This lid closes a motor housing in a robot arm's column and steadies the hollow rotor hub that passes through it. z = 0 is the housing's top face.

Below: housing bore Ø70.05, outside Ø90, four Ø4.5 holes on Ø82 at 45°. The stator's windings end at z = −4.

Through the middle: a 40 x 52 x 7 ball bearing, lower face at z = −2. The hub slides in its inner ring, so the outer ring must not creep.

On top, at z = 8: a Ø71 brake with three M3 screws on Ø63 at 0°, 120° and 240°, reacting 0.5 N m. Two encoder heads stand on M3 studs 6 long, in pairs 17 apart, centred at radius 38.5 and at +100° and −100°.

Motor leads rise at 180°, outside radius 33, in a way 12 wide. The column's opening is Ø94. We build 60 a year.

The lid is a Ø90 disc of 6061, 8 mm thick, with a Ø70 spigot 2 mm deep. Spigot and bearing seat are turned in one chucking, so the hub runs true to the housing.

Because the hub is free in the inner ring, the outer ring gets the tight fit: a Ø51.98 seat, 0.02 mm under the bearing. The seat is 7 mm deep, the bearing's full width, and a lip with a Ø49 hole stops the ring at the top.

The brake's reaction is only 500 / 31.5 / 3 = 5.3 N a screw. Its threads are 6.5 mm deep and blind, in the 10 mm that lid and spigot make together, so no chips or screw ends reach the windings. The encoder heads' four threads go right through, as they lie outside the spigot.

For the leads a 12 mm notch is milled in from the rim to radius 33. It leaves 7 mm of metal round the bearing.

The part in build123d (millimetres):

```python
"""Waist motor lid. Heights count from the bench under the arm: the housing's top face, z = 0 in the brief, lies at LID_Z = 282."""

import math
from typing import NamedTuple
from build123d import *

PITCH = {3: 0.5, 4: 0.7, 5: 0.8, 6: 1}  # ISO 261 coarse
CLEARANCE = {3: 3.4, 4: 4.5, 5: 5.5, 6: 6.6, 16: 17.5}  # ISO 273 medium
COUNTERBORE = {3: 6.5, 4: 8, 5: 10, 6: 11}
FLIP = Rot(180, 0, 0)


class Holes(NamedTuple):
    """Like holes that go down from a plane; a counterbore or spot face rises above it."""
    plane: Plane
    at: list
    d: float
    depth: float
    through: bool = False
    thread: float = 0
    pitch: float = 0
    thread_depth: float = 0
    sink_d: float = 0
    sink: float = 0
    countersink: float = 0
    ream: bool = False

    def seats(self, lift=0):
        return [self.plane.location * Pos(x, y, lift) for x, y in self.at]

    def from_behind(self):
        return self._replace(plane=Plane(self.plane.location * Pos(0, 0, -self.depth) * FLIP), at=flipped(self.at), sink=0)


def clear(plane, at, m, depth, sink=0, sink_d=0, countersink=0):
    return Holes(plane, at, CLEARANCE[m], depth, True, sink=sink, sink_d=sink_d or COUNTERBORE[m], countersink=countersink)


def tapped(plane, at, m, depth, through=False, pitch=0, **spot):
    pitch = pitch or PITCH[m]
    return Holes(plane, at, m - pitch, depth if through else depth + 3 * pitch, through, m, pitch, depth, **spot)


def level(z, way=1):
    """A face square to Z. One that looks down is turned about X, so its y runs the other way."""
    return Plane((0, 0, z), (1, 0, 0), (0, 0, way))


def polar(r, angle, centre=(0, 0)):
    return centre[0] + r * math.cos(math.radians(angle)), centre[1] + r * math.sin(math.radians(angle))


def circle_of(d, count, start=0, centre=(0, 0)):
    return [polar(d / 2, start + 360 * k / count, centre) for k in range(count)]


def flipped(points):
    return [(x, -y) for x, y in points]


def profile(*steps):
    """Half section of a turned piece as (r, z), from (diameter, z) or (diameter, z, chamfer)."""
    points = [Vector(s[0] / 2, s[1]) for s in steps]
    out = []
    for k, (step, p) in enumerate(zip(steps, points)):
        beside = (points[k - 1], points[(k + 1) % len(points)])
        out += [p + (q - p).normalized() * step[2] for q in beside] if len(step) > 2 else [p]
    return [(round(p.X, 4), round(p.Y, 4)) for p in out]


class Gear(NamedTuple):
    """Hollow strain wave unit with its own crossed roller bearing; the flange seats on z = 0, the output looks up."""
    size: int
    flange_d: float
    flange_t: float
    circle: float
    bolts: int
    bolt_m: int
    body_d: float
    depth: float
    out_z: float
    length: float
    bore: float
    shaft_d: float
    out_d: float
    out_circle: float
    out_bolts: int
    out_m: int
    in_d: float
    in_circle: float
    rated: float
    peak: float
    grams: tuple

    @property
    def in_z(self):
        return self.out_z + 1 - self.length


class Motor(NamedTuple):
    """Frameless 48 V motor; the stack stands on z = 0."""
    d: float
    stack: float
    winding: float
    gap_d: float
    bore: float
    rim: float
    rated: float
    peak: float
    grams: tuple


WAIST_GEAR = Gear(20, 95, 8, 84, 12, 3, 74, 25.5, 19, 51.5, 21, 26, 62, 46, 8, 4, 34, 27.5, 40, 82, (938, 276, 120))
WAIST_MOTOR = Motor(70, 10, 5, 51, 40, 2, 0.75, 2.1, (89, 103, 72))
WAIST_BRAKE_L = 18
WAIST_BRAKE_CIRCLE = 63
WAIST_BRAKE_HOLES = Holes(level(WAIST_BRAKE_L - 3), circle_of(WAIST_BRAKE_CIRCLE, 3), 3.2, WAIST_BRAKE_L, sink_d=6, sink=3)
BEARINGS = {"696": (6, 15, 5), "698": (8, 19, 6), "6802": (15, 24, 5), "6003": (17, 35, 10), "6804": (20, 32, 7), "6808": (40, 52, 7)}
SEATS = {code: d + 0.01 for code, (_, d, _) in BEARINGS.items()} | {"6808": BEARINGS["6808"][1] - 0.02}  # H7, N7: no bearing has two tight rings
RING_D = 64
READER_SIZE = (12, 24, 4)
READER_GAP = 0.5
READER_PITCH = 17
CAP_TOP = 207
WAIST_SEAT = CAP_TOP + WAIST_GEAR.out_z
WAIST_INPUT = WAIST_SEAT - WAIST_GEAR.in_z
WAIST_STACK_Z, LID_Z, LID_T, MOTOR_RING_D = WAIST_INPUT + 5.5, WAIST_INPUT + 24.5, 8, 90
LID_TOP = LID_Z + LID_T
MOTOR_RING_SCREWS = circle_of(82, 4, 45)
READER_ANGLES, LEAD_NOTCH_R, LEAD_NOTCH_WIDTH, LEAD_NOTCH_Z = (100, -100), 33, 12, WAIST_STACK_Z + WAIST_MOTOR.stack
READER_R = RING_D / 2 + READER_GAP + READER_SIZE[0] / 2
READER_SCREWS = [polar(side * READER_PITCH / 2, a + 90, polar(READER_R, a)) for a in READER_ANGLES for side in (-1, 1)]
MOTOR_LID = profile((SEATS["6808"], LID_Z - 2, 0.4), (WAIST_MOTOR.d, LID_Z - 2, 0.4), (WAIST_MOTOR.d, LID_Z), (MOTOR_RING_D, LID_Z, 0.3),
                    (MOTOR_RING_D, LID_TOP, 0.5), (49, LID_TOP, 0.3), (49, LID_Z + 5), (SEATS["6808"], LID_Z + 5))
MOTOR_LID_HOLES = {
    "screws": clear(level(LID_TOP), MOTOR_RING_SCREWS, 4, LID_T),
    "readers": tapped(level(LID_TOP), READER_SCREWS, 3, LID_T, True),
    "brake": tapped(level(LID_TOP), WAIST_BRAKE_HOLES.at, 3, 6.5),
}
MILL_R = 3.2


def outline(points, plane=Plane.XY, radius=0):
    with BuildSketch(plane) as sketch:
        area = sum(a[0] * b[1] - b[0] * a[1] for a, b in zip(points, [*points[1:], points[0]]))
        Polygon(*(points if area > 0 else points[::-1]), align=None)
        if radius:
            fillet(sketch.vertices(), radius)
    return sketch.sketch


def half_section(points):
    return outline(points, Plane.XZ)


def drill(*tables):
    """Cuts tables of holes out of the piece that is being built."""
    for h in tables:
        steps = [(0, h.sink), (h.sink_d, h.sink), (h.sink_d, 0)] if h.sink else [(0, 0)]
        if h.countersink:
            steps += [(h.countersink, 0), (h.d, (h.d - h.countersink) / 2), (h.d, -h.depth)]
        elif h.thread:
            steps += [(h.thread, 0), (h.thread, -h.thread_depth)] + ([] if h.through else [(h.d, -h.thread_depth), (h.d, -h.depth)])
        else:
            steps += [(h.d, 0), (h.d, -h.depth)] + ([(h.d - 0.2, -h.depth), (h.d - 0.2, -h.depth - 1)] if h.ream and not h.through else [])
        with BuildPart(mode=Mode.PRIVATE) as cutter:
            revolve(half_section(profile(*steps, (0, steps[-1][1]))), Axis.Z)
        with Locations(*h.seats()):
            add(cutter.part, mode=Mode.SUBTRACT)


def lead_notch():
    """The waist motor's leads rise through it, beside the brake."""
    with BuildSketch(Plane.XY.offset(LEAD_NOTCH_Z)) as notch:
        with Locations((-LEAD_NOTCH_R, 0)):
            RectangleRounded(MOTOR_RING_D / 2 - LEAD_NOTCH_R + 4, LEAD_NOTCH_WIDTH, MILL_R, align=(Align.MAX, Align.CENTER))
    return notch.sketch


section = MOTOR_LID
holes = MOTOR_LID_HOLES

with BuildPart() as ring:
    revolve(half_section(section), Axis.Z)
    extrude(lead_notch(), LID_TOP - LEAD_NOTCH_Z, mode=Mode.SUBTRACT)
    drill(*holes.values())

result = ring.part
```
